One half of the floor under an oil transformer in an outdoor kiosk. Two are used in each kiosk, 240 a year; the second lies turned by 180 degrees.

- Datum: centre of the transformer; x along the kiosk, y across it.
- Edges: the other half begins at y = 0, the door sill at y = 1000, the next floors at x = ±827.
- Beams below run along y, centred at x = ±335 and ±790, with their tops level.
- Floor screws: M8 at (±335, 900).
- Partition bolts: M8 at (±790, 300) and (±790, 800).
- Transformer feet: M12 at (±335, 350), 5 kN each, pressed through onto the beam. The foot rail is 102 wide, centred on y = 350.
- The transformer overhangs to x = ±460 and y = 720.
- Oil spilt anywhere must run through into the sump below.
- An 80 mm pump strainer must reach the sump from above.
- A fitter of 100 kg may stand beside the transformer.

Because the second half is the same sheet turned round, every hole is placed so that one drawing serves both. The sheet is 1650 x 998, which leaves 1 to 2 mm at each edge.

Galvanised steel of 3.04 mm needs no painting after the laser, and its zinc suits a floor that stays damp. The feet press straight through it onto the beams, so the sheet does not bend under the transformer.

Oil drains through 95 slots of 90 x 10. They run along x, from beam to beam, so 70 of every 80 mm of width still spans unbroken under a fitter. How far it sags is to be tested. The row at y = 350 is left out, because the foot rail would cover most of it.

The pump opening is 100 square at (-544, 640). Its nearest edge is at x = -494, clear of the transformer's overhang. Four slots give way to it. It lies where a fitter may stand, and the heel of a boot can drop through it if it is left open, so two holes tapped M6, at (-544, 580) and (-544, 700), take a screwed-on lid. The lid is asked of the kiosk's designer as a piece of its own, one for each half: 140 square of the same sheet, with two 6.6 holes 120 apart. It laps the sheet by 20 all round, covers no slot and ends 14 short of the transformer's overhang.

The part in build123d (millimetres):

```python
"""Transformer floor. One half of the floor, slotted so that spilt oil runs into the sump, which is pumped out through the hatch."""

from math import dist
from build123d import *

FRAME_T = 3.04
CLEAR = {4: 4.5, 5: 5.5, 6: 6.6, 8: 9, 10: 11, 12: 13.5, 16: 17.5}  # clearance hole for each thread
BOTH = (-1, 1)
LENGTH = 3800
SET_BACK = 10
WALL_X = LENGTH / 2 - SET_BACK
CORNER_POST_W = 80
MID_POST_W = 170
LV_LEAF_W, TX_LEAF_W, WIDE_LEAF_W = 800, 760, 960
LV_POST_X = -WALL_X + CORNER_POST_W + LV_LEAF_W + MID_POST_W / 2
MV_POST_X = WALL_X - CORNER_POST_W - WIDE_LEAF_W - MID_POST_W / 2
ROOM_X = (LV_POST_X + MV_POST_X) / 2  # middle of the transformer room
BEAM_W = 60
PARTITION_CROSS_X = [ROOM_X + side * (TX_LEAF_W + BEAM_W / 2) for side in BOTH]
SKID_BOLT_X, SKID_Y = 335, 350  # transformer's feet, from its middle
FLOOR_SCREW_Y, BEAM_BOLT_Y = 900, (300, 800)
FLOOR_Y = 999
TX_FLOOR_L = 1650
FLOOR_GAP = 2
FLOOR_SLOT = (90, 10)
FLOOR_SLOT_PITCH = 125
FLOOR_ROW_PITCH = 80
SUMP_HATCH, SUMP_HATCH_AT = 100, (-544, 640)
HATCH_SCREW_PITCH = 120  # the hatch's lid is screwed on, so that no heel drops through
X, Y, Z = Vector(1, 0, 0), Vector(0, 1, 0), Vector(0, 0, 1)
CUT = Mode.SUBTRACT
CENTRE = [(0, 0)]


def about(size, middle=0):
    """The two ends of a size that lies about a middle."""
    return middle - size / 2, middle + size / 2


def row(count, pitch, middle=0):
    return [middle + (k - (count - 1) / 2) * pitch for k in range(count)]


def grid(firsts, seconds):
    return [(a, b) for a in firsts for b in seconds]


def mirrored(*values):
    return sorted(side * value for value in values for side in BOTH)


def circles(d, spots=CENTRE):
    with BuildSketch() as sketch:
        with Locations(*spots):
            Circle(d / 2)
    return sketch.sketch


def rectangles(w, h, spots=CENTRE, radius=0, angle=0):
    with BuildSketch() as sketch:
        with Locations(*spots):
            RectangleRounded(w, h, radius, rotation=angle) if radius else Rectangle(w, h, rotation=angle)
    return sketch.sketch


def pad(axis, span, section, mode=Mode.ADD):
    """Extrudes a sketch along an axis, from one end of the span to the other."""
    plane, way = {"X": (Plane.YZ.offset(span[0]), X), "Y": (Plane.XZ.offset(-span[0]), Y), "Z": (Plane.XY.offset(span[0]), Z)}[axis]
    extrude(plane.location * section, amount=span[1] - span[0], dir=way, mode=mode)


def pocket(axis, span, section):
    pad(axis, span, section, CUT)


def holes(axis, span, d, spots=CENTRE):
    if spots:
        pocket(axis, span, circles(d, spots))


def block(xs, ys, zs, mode=Mode.ADD):
    with Locations((sum(xs) / 2, sum(ys) / 2, sum(zs) / 2)):
        Box(abs(xs[1] - xs[0]), abs(ys[1] - ys[0]), abs(zs[1] - zs[0]), mode=mode)


with BuildPart() as part:
    block(about(TX_FLOOR_L), (FLOOR_GAP / 2, FLOOR_Y), (0, FRAME_T))
    rows = [y for y in row(10, FLOOR_ROW_PITCH, 470) if abs(y - SKID_Y) > 40]
    spots = [spot for spot in grid(row(11, FLOOR_SLOT_PITCH), rows) if dist(spot, SUMP_HATCH_AT) > SUMP_HATCH]
    pocket("Z", (0, FRAME_T), rectangles(*FLOOR_SLOT, spots) + rectangles(SUMP_HATCH, SUMP_HATCH, [SUMP_HATCH_AT], 5))
    holes("Z", (0, FRAME_T), CLEAR[8], grid(mirrored(SKID_BOLT_X), [FLOOR_SCREW_Y]) + grid([x - ROOM_X for x in PARTITION_CROSS_X], BEAM_BOLT_Y))
    holes("Z", (0, FRAME_T), CLEAR[12], grid(mirrored(SKID_BOLT_X), [SKID_Y]))
    holes("Z", (0, FRAME_T), 6, grid([SUMP_HATCH_AT[0]], about(HATCH_SCREW_PITCH, SUMP_HATCH_AT[1])))  # tapped M6

result = part.part
```
